The longest cap of a keyboard, struck by either thumb anywhere along it. Heights are from the upper face of the key well's floor; other distances are from the cap's centre.

- Space: 133 x 19 mm. Caps and well edges stand 0.5 mm outside it.
- Guide at the centre: 7.3 mm square bore from −3 to +7 mm, with ledges at front and rear, 3.6 mm wide and 6.1 mm apart, from −1.8 to 0 mm.
- Dome: 7 mm crown, free height −3.2 mm, pressed 0.3 mm at rest; its wall folds up 1 mm at full travel.
- Travel 3.5 mm.
- Levelling wire, 1.2 mm: pivots at height 0, 5.8 mm in front; legs point rearward, 50 mm either side, and swing 11 degrees up and down.
- The 1.8 mm floor has two slots 38 mm either side, 3 mm along the bar and 4.5 mm across it. Two more, 50 mm either side, 5.2 mm along the bar and 13 mm across it, take the wire's legs and what holds them. A rubber sheet lies at −7.4 mm.
- It may not rub on its surroundings.
- Yearly need: 3,000.

Two motions have to be stopped: tipping and turning. Two forks, 50 mm either side of the centre, take the wire's legs in 1.4 mm notches, so both ends go down together.

The wire doesn't stop turning. With 0.15 mm of play a side, the 7 mm square plunger can turn about 2.5 degrees, which would swing the ends 2.9 mm in a gap of 1 mm. So two fins, 1 x 4 mm, reach down through the floor slots with 0.25 mm of play front and rear. At 38 mm out they hold the ends, 66 mm out, to about 0.4 mm. Their tips are chamfered to find the slots, and stay 0.9 mm above the rubber at full travel.

The rest is an ABS moulding, 132 x 18 mm at its foot, with 1.2 mm walls. Its top is crowned from front to rear for the side of the thumb. The cored plunger has barbed legs, a stop shoulder and a round nose for the dome.

The model, in FreeCAD:

```python
"""Space bar. z = 0 is its foot, at rest 4 mm above the upper face of the well's floor; +y is the rear.

WELL_Z, CAP_Z and GUIDE_Z are heights from the keyboard's underside.
"""

from math import radians, tan

import FreeCAD as App
import Part
from FreeCAD import Vector

DRAFT = 0.5
WELL_Z = 17.5
WELL_T = 1.8
CATCH_Z = WELL_Z - WELL_T
PITCH = 19
TRAVEL = 3.5
WIDTH, DEPTH = 7, 1  # in key pitches
HEIGHT, TILT = 9.3, -8
CAP_Z, CAP_GAP, CAP_WALL, CAP_ROOF, DISH = 21.5, 0.5, 1.2, 1.4, 0.6
CAP_SLOPE = (3, 3.3, 1.2)  # how far the top lies in: sides, front, back
STEM, STEM_BORE, STEM_WEB = 7, (4.8, 1.4), 1  # the plunger is an H, whose web presses the dome's stub
LEG, LEG_W, BARB_H = 2.9, 2.6, 1.7  # a hooked leg in each side of the H
NOSE_H = 1.4  # the H ends in a nose as round as the dome's crown; the dome's wall folds up 1 high beside it
GUIDE_Z = (14.5, 24.5)
FINS = [(s * 2 * PITCH, 0) for s in (-1, 1)]
FIN = (1, 4)
WIRE_D = 1.2
EYE, EYE_Y, EYE_NOTCH, EYE_LAND = (4.2, 1.1), 3.25, 1.4, 0.4  # the cap's forks for the wire
WIRE_SPAN = 100
CROWN_D = 7

ORIGIN, X, Y, Z = Vector(0, 0, 0), Vector(1, 0, 0), Vector(0, 1, 0), Vector(0, 0, 1)


def block(size, z0, z1, places=((0, 0),)):
    """Drafted blocks: full size at z0, narrower toward z1."""
    a, b, h = size[0] / 2, size[1] / 2, abs(z1 - z0)
    d = h * tan(radians(DRAFT))
    # a wedge narrows along y, so it is turned to stand on z0 or hang from it
    wedge = Part.makeWedge(-a, 0, -b, d - b, d - a, a, h, b, b - d, a - d)
    wedge = wedge.rotated(ORIGIN, X, 90 if z1 > z0 else -90)
    return Part.makeCompound([wedge.translated(Vector(x, y, z0)) for x, y in places])


def prism(points, x, length):
    """An outline of (y, z) points, extruded from x toward +x."""
    corners = [Vector(x, y, z) for y, z in points]
    return Part.Face(Part.makePolygon(corners + corners[:1])).extrude(Vector(length, 0, 0))


def cap_top(drop):
    """The space above the cap's crowned top, or above the roof's underside."""
    half, sag = PITCH / 2, -2 * DISH
    x = -WIDTH * PITCH / 2
    start, end = Vector(x, -half - 1, sag), Vector(x, half + 1, sag)
    arc = Part.Arc(start, Vector(x, 0, 0), end).toShape()
    lines = Part.makePolygon([end, Vector(x, half + 1, 10), Vector(x, -half - 1, 10), start])
    space = Part.Face(Part.Wire([arc] + lines.Edges)).extrude(Vector(WIDTH * PITCH, 0, 0))
    return space.rotated(ORIGIN, X, TILT).translated(
        Vector(0, (CAP_SLOPE[1] - CAP_SLOPE[2]) / 2, HEIGHT - drop)
    )


def rounded_outline(x, y0, y1, z, r):
    """A rectangle from -x to x and from y0 to y1 with rounded corners."""
    centres = [(x - r, y1 - r), (r - x, y1 - r), (r - x, y0 + r), (x - r, y0 + r)]
    arcs = [
        Part.makeCircle(r, Vector(cx, cy, z), Z, 90 * i, 90 * (i + 1))
        for i, (cx, cy) in enumerate(centres)
    ]
    edges = []
    for arc, following in zip(arcs, arcs[1:] + arcs[:1]):
        edges += [arc, Part.makeLine(arc.Vertexes[-1].Point, following.Vertexes[0].Point)]
    return Part.Wire(edges)


def cap_form(inset):
    outlines = []
    for z, r in ((0, 1), (HEIGHT + 2, 2)):
        side, front, back = (CAP_GAP + inset + s * z / HEIGHT for s in CAP_SLOPE)
        outlines.append(
            rounded_outline(
                WIDTH * PITCH / 2 - side,
                -DEPTH * PITCH / 2 + front,
                DEPTH * PITCH / 2 - back,
                z,
                r - inset / 2,
            )
        )
    form = Part.makeLoft(outlines, True, True)
    return form.cut(cap_top(CAP_ROOF if inset else 0))


def eye_notch():
    """Takes a wire's leg on a short land, and flares so that the leg can swing; it is open toward +x."""
    h, z = EYE_NOTCH / 2, WELL_Z + TRAVEL / 2 - CAP_Z
    half = [(-EYE_LAND, h), (EYE_LAND / 2, h), (EYE[1], h + 0.25)]
    points = [(y, z - v) for y, v in half] + [(y, z + v) for y, v in reversed(half)]
    return prism(points, -WIRE_D / 2 - 0.3, EYE[0] - 1)


def eyes(span, top):
    """Two forks, each on a rib that runs out to the cap's wall."""
    y, thick = EYE_Y + (EYE[1] - EYE_LAND) / 2, EYE[1] + 0.2
    fork = (
        block((EYE[0] + 0.2, thick), top, WELL_Z + TRAVEL / 2 - CAP_Z - 2, [(span / 2, y)])
        .fuse(block((PITCH, thick), top, 0.5, [((span + PITCH) / 2, y)]))
        .cut(eye_notch().translated(Vector(span / 2, EYE_Y, 0)))
    )
    return fork.fuse(fork.mirror(ORIGIN, X))


def fins(top):
    """Two pointed blades, which keep the space bar from turning about its plunger."""
    grow = 2 * (top - CATCH_Z + CAP_Z) * tan(radians(DRAFT))
    foot = GUIDE_Z[0] - CAP_Z
    pair = block(tuple(size + grow for size in FIN), top, foot, FINS)
    edges = [
        e for e in pair.Edges
        if e.BoundBox.ZMax < foot + 0.01 and e.BoundBox.XLength > e.BoundBox.YLength
    ]
    return pair.makeChamfer(1, edges)


top = HEIGHT + 2
shoulder, catch = WELL_Z + TRAVEL - CAP_Z, CATCH_Z - CAP_Z
tip, slit = catch - BARB_H, (STEM_BORE[0] - LEG_W) / 2

hooks = [
    prism(points, -(LEG_W + slit) / 2, LEG_W + slit)
    for points in (
        [(LEG, shoulder), (LEG, catch), (STEM, catch), (STEM, shoulder)],
        [(LEG - 0.1, tip), (STEM, tip), (STEM, catch - 0.5), (STEM / 2, catch - 0.5)],
    )
]
hooks += [hook.mirror(ORIGIN, Y) for hook in hooks]

# the flanges' corners stand back from the nose
nose = Part.makeCone(
    CROWN_D / 2 - NOSE_H * tan(radians(DRAFT)), CROWN_D / 2, NOSE_H, Vector(0, 0, tip)
)
flange = STEM - LEG_W - slit
corners = [
    Part.makeBox(flange, 2 * STEM, NOSE_H, Vector((s * STEM - flange) / 2, -STEM, tip)).cut(nose)
    for s in (-1, 1)
]

stem = (
    block((STEM + 2 * (top - shoulder) * tan(radians(DRAFT)),) * 2, top, tip)
    .cut(block(STEM_BORE, tip, top, [(0, s * (STEM_WEB + STEM_BORE[1]) / 2) for s in (-1, 1)]))
    .cut(block((slit, 3), tip, shoulder, [(i * (LEG_W + slit) / 2, j * LEG) for i in (-1, 1) for j in (-1, 1)]))
    .cut(hooks)
    .cut(corners)
)

inside = stem.fuse(fins(top)).fuse(eyes(WIRE_SPAN, top))
below = Part.makeBox(WIDTH * PITCH, 2 * PITCH, 20, Vector(-WIDTH * PITCH / 2, -PITCH, -20))

cap = cap_form(0)
crown = [f for f in cap.Faces if isinstance(f.Surface, Part.Cylinder)]
cap = cap.makeFillet(0.5, [e for f in crown for e in f.Edges])
cap = cap.cut(cap_form(CAP_WALL).cut(inside)).fuse(inside.common(below))

result = cap.removeSplitter()
Part.show(result)
```
